This deck carries a 780 x 560 mm air filter over a clean chamber. The filter's 18 mm wide gasket presses on it at 25 kPa and may sit 2 mm off centre. From the filter's centre on the deck: walls at ±415.5 mm; a vertical liner 313 mm behind; a service panel 302 mm in front, leaning back 6.5°. Six M6 clamp bolts pass at ±403.5 mm, at 0 and ±250 mm fore and aft. Eight M4 pillars hang at ±403.5, at ±72 and ±215 mm. M4 threads: liner at ±127 and ±381, 20.5 mm below the deck's underside; panel at ±130 and ±390, 42 mm down; lamp holders at ±315.5, 294 mm behind, with leads at ±302.5; a hose tap at +403.5, 140 mm forward. A sash seal needs backing 95 mm down at the front. Welded 15 mm rails stiffen the front and rear gasket lines. 400 yearly.

One folded sheet can be filter seat, panel frame and seal backing together. I use 1.2 mm DC01, laser cut, folded, welded between the walls and powder coated.

The air opening is 736 x 516 mm. The gasket's inner edge measures 744 x 524 mm, so with the filter 2 mm off centre there is still 2 mm of seat beyond it.

Both sides fold up 20 mm to weld to the walls. The rear folds down 30 mm to take the liner's screws. The front folds down 83.5°, parallel to the leaning panel, and runs 97 mm, which covers the panel's screws and the seal.

The M4 positions are 5.4 mm holes for clinch nuts, because most can't be reached with a spanner once the shell is welded. The clamp bolts get 6.6 mm clearance holes, and the lamp leads 12.5 mm. The rails below carry the gasket's load across the long edges, so the sheet needn't be thicker.

CAD program (CadQuery, mm):

```python
"""Shelf: the deck under the filter.

The origin is on the floor, at the middle of the cabinet's back; Z is up and -Y is forward.
The filter's centre on the deck, from which the brief measures, is at (0, -330, 1241.2).
"""

from math import cos, radians, sin, tan
import cadquery as cq

T = 1.2  # sheet; the inside radius of every bend is one thickness
HALF, POST, DEPTH, BASE, LEAN = 495.5, 80, 725, 650, 6.5
INNER = HALF - POST
FACE = cq.Plane(origin=(0, -DEPTH, BASE), xDir=(1, 0, 0),
                normal=(0, sin(radians(LEAN)), cos(radians(LEAN))))  # the leaning front: x across, y into the cabinet, z up the posts
LINER_Y = -16
CEILING = 1210
CHAMBER = 30
SHELF_APRON = 97
SHELF = CEILING + CHAMBER
SIDE_H = 20
PANEL_N = 24
PANEL_LOW = 547
FILTER = (780, 560)
FILTER_RIM = 18
FILTER_Y = -330
FILTER_PLAY = 2
FILTER_OPEN = tuple(size - 2 * FILTER_RIM for size in FILTER)
SEAT_OPEN = tuple(size - 4 * FILTER_PLAY for size in FILTER_OPEN)  # the gaskets stay wholly on their seats
CLAMP_X = 403.5
CLAMP_PITCH = 250
UV_Y = -36
UV_L = 591
UV_LEADS = 7


def front_y(z, n=0):
    """The y of the plane n behind the posts' faces, at height z."""
    return -DEPTH + (z - BASE) * tan(radians(LEAN)) + n / cos(radians(LEAN))


HOLDERS = [(s * (UV_L / 2 + 20), UV_Y) for s in (-1, 1)]
LEADS = [(s * (UV_L / 2 + UV_LEADS), UV_Y) for s in (-1, 1)]
PILLARS = [(s * CLAMP_X, FILTER_Y + y) for s in (-1, 1) for y in (-215, -72, 72, 215)]
CLAMP_BOLTS = [(s * CLAMP_X, FILTER_Y + j * CLAMP_PITCH) for s in (-1, 1) for j in (-1, 0, 1)]
TAP = (CLAMP_X, -470)  # pressure under the filter
CLINCH_M4 = 5.4
CLEAR_M6 = 6.6

# Sharp corners of the underside, and the setback of the front bend
front, back = front_y(SHELF, PANEL_N + 2 * T), LINER_Y - 2 * T
setback = T * tan(radians(90 - LEAN) / 2)
lean = radians(LEAN)
foot_y, foot_z = front - SHELF_APRON * sin(lean), SHELF - SHELF_APRON * cos(lean)

# Base with the leaning apron in front and the flange down at the back
shelf = (
    cq.Workplane("YZ")
    .polyline([
        (front, SHELF),
        (foot_y, foot_z),
        (foot_y - T * cos(lean), foot_z + T * sin(lean)),
        (front - setback, SHELF + T),
        (back + T, SHELF + T),
        (back + T, CEILING),
        (back, CEILING),
        (back, SHELF),
    ])
    .close()
    .extrude(INNER - 2 * T, both=True)
    .faces(">Z").edges("|X").fillet(2 * T)
    .faces("-Z").faces(">Z").edges("|X").fillet(T)
)

# Side flanges, folded up between the front and back bends
sides = (
    cq.Workplane("XZ", origin=(0, back - T, 0))
    .polyline([
        (-INNER, SHELF + SIDE_H),
        (-INNER, SHELF),
        (INNER, SHELF),
        (INNER, SHELF + SIDE_H),
        (INNER - T, SHELF + SIDE_H),
        (INNER - T, SHELF + T),
        (T - INNER, SHELF + T),
        (T - INNER, SHELF + SIDE_H),
    ])
    .close()
    .extrude(back - T - front - setback)
    .faces("<Z").edges("|Y").fillet(2 * T)
    .faces("+Z").faces("<Z").edges("|Y").fillet(T)
)
shelf = shelf.union(sides)

# Filter opening
shelf = shelf.cut(
    cq.Workplane("XY", origin=(0, FILTER_Y, SHELF)).box(*SEAT_OPEN, 6).edges("|Z").fillet(2)
)

# Holes in the base: M4 clinch nuts, clamp bolts and lamp leads
base = cq.Workplane("XY", origin=(0, 0, SHELF))
shelf = (
    shelf
    .copyWorkplane(base).pushPoints(HOLDERS + PILLARS + [TAP]).circle(CLINCH_M4 / 2).cutBlind(T)
    .copyWorkplane(base).pushPoints(CLAMP_BOLTS).circle(CLEAR_M6 / 2).cutBlind(T)
    .copyWorkplane(base).pushPoints(LEADS).circle(12.5 / 2).cutBlind(T)
)

# M4 clinch nuts in the back flange, for the liner, and in the apron, for the service panel
liner_top = cq.Workplane("XZ", origin=(0, back + T, 1219.5))
panel_foot = cq.Workplane(cq.Plane(
    origin=FACE.toWorldCoords((0, PANEL_N + T, PANEL_LOW + 8)), xDir=(1, 0, 0), normal=FACE.yDir))
shelf = (
    shelf
    .copyWorkplane(liner_top).pushPoints([(x, 0) for x in (-381, -127, 127, 381)]).circle(CLINCH_M4 / 2).cutBlind(T)
    .copyWorkplane(panel_foot).pushPoints([(x, 0) for x in (-390, -130, 130, 390)]).circle(CLINCH_M4 / 2).cutBlind(T)
)

result = shelf
```
